On its far side, a robot's wrist turns in a ball bearing of 25 × 37 × 7 mm, and a thin drive shaft must pass through the middle of that pivot. The pivot is fixed to the wrist's flat face, the datum, which has a 28 mm bore and four M3 threads on a 41 mm circle, at 30°, 150°, 210° and 330° from a line square to the tool flange's axis; a shim of about 0.5 mm lies between.

The 25 mm bearing sits from 4.5 to 11.5 mm above the datum. The drive shaft runs in two bearings of 8 × 19 × 6 mm, at −1 to 5 mm and 17 to 23 mm. A fixed ring leaves 55 mm free round the foot up to 4 mm above the datum, where it closes in to 37 mm round the big bearing. The radial load is about 120 N, and the wrist tilts ±120°. We need 400 a year.

Three bearings and a pilot must share one axis, so this is a turned part, and C45 is stiff and hard enough for the pressed ring.

Outside, a pilot of 27.97 mm centres it in the wrist. A flange 50 mm wide and 3 mm thick clears the fixed ring and takes four countersunk M3 screws, whose heads lie flush with its face. A short shoulder of 28 mm stops the big bearing's inner ring, and the journal is 25.008 mm for a light press. Beyond it the diameter drops to 24.4, so the ring slides on freely until it reaches its seat.

Inside, a 19 mm bore at each end holds a drive-shaft bearing, 18 mm apart. Between them the bore is 16.5 mm, which leaves a shoulder for each outer ring and 4.25 mm of wall under most of the journal. With 120 N acting only a few millimetres from the flange, bending is negligible.

The part in CadQuery (millimetres):

```python
"""Trunnion.

z runs along the pivot's axis (J5), out of the wrist's flat face; that face, the datum, is at z = 56 (LUMP_Y)."""

import math
import cadquery as cq

FIT = 0.03  # a pilot is so much under its bore
TIGHT = 0.008  # interference of a pressed bearing ring
LEAD = 0.5  # lead-in chamfer of seats and pilots
CLEAR = {3: 3.4, 4: 4.5, 5: 5.5, 6: 6.6, 8: 9, 10: 11}
SINK_D = 6.72


def polar(r, angle):
    return r * math.cos(math.radians(angle)), r * math.sin(math.radians(angle))


LUMP_Y = 56
LUMP_D = 50
CHAMBER = 28
BEARING = (8, 19, 6)
TRUNNION_SCREWS = [polar(20.5, a) for a in (30, 150, 210, 330)]

SUPPORT, SUPPORT_Y, CROSS_Y = (25, 37, 7), LUMP_Y + 4.5, (LUMP_Y - 1, LUMP_Y + 17)  # bearings on the J5 axis
TRUNNION_SHIM_Y, TRUNNION_END = LUMP_Y + 0.5, CROSS_Y[1] + BEARING[2] - 0.5  # the shim sets the depth of the bevel pinion on the drive shaft's inner end
TRUNNION_START = LUMP_Y - 2.5

pilot_r = (CHAMBER - FIT) / 2
support_r = (SUPPORT[0] + TIGHT) / 2
end_r = (SUPPORT[0] - 0.6) / 2
bearing_r = BEARING[1] / 2
bore_r = 16.5 / 2

# corners (radius, z)
section = [
    # outside, upward
    (pilot_r - LEAD, TRUNNION_START),
    (pilot_r, TRUNNION_START + LEAD),
    (pilot_r, TRUNNION_SHIM_Y),
    (LUMP_D / 2, TRUNNION_SHIM_Y),
    (LUMP_D / 2, LUMP_Y + 3.5),
    (14, LUMP_Y + 3.5),
    (14, SUPPORT_Y),
    (support_r, SUPPORT_Y),
    (support_r, SUPPORT_Y + SUPPORT[2] + 1),
    (end_r, SUPPORT_Y + SUPPORT[2] + 1),
    (end_r, TRUNNION_END - LEAD),
    (end_r - LEAD, TRUNNION_END),
    # bore, downward
    (bearing_r + LEAD, TRUNNION_END),
    (bearing_r, TRUNNION_END - LEAD),
    (bearing_r, CROSS_Y[1]),
    (bore_r, CROSS_Y[1]),
    (bore_r, CROSS_Y[0] + BEARING[2]),
    (bearing_r, CROSS_Y[0] + BEARING[2]),
    (bearing_r, TRUNNION_START + LEAD),
    (bearing_r + LEAD, TRUNNION_START),
]

piece = cq.Workplane("XZ").polyline(section).close().revolve(360, (0, 0, 0), (0, 1, 0))

# countersunk screw holes through the flange
piece = (
    piece.copyWorkplane(cq.Workplane("XY", origin=(0, 0, LUMP_Y + 3.5)))
    .pushPoints(TRUNNION_SCREWS)
    .cskHole(CLEAR[3], SINK_D, 90)
)

result = piece
```
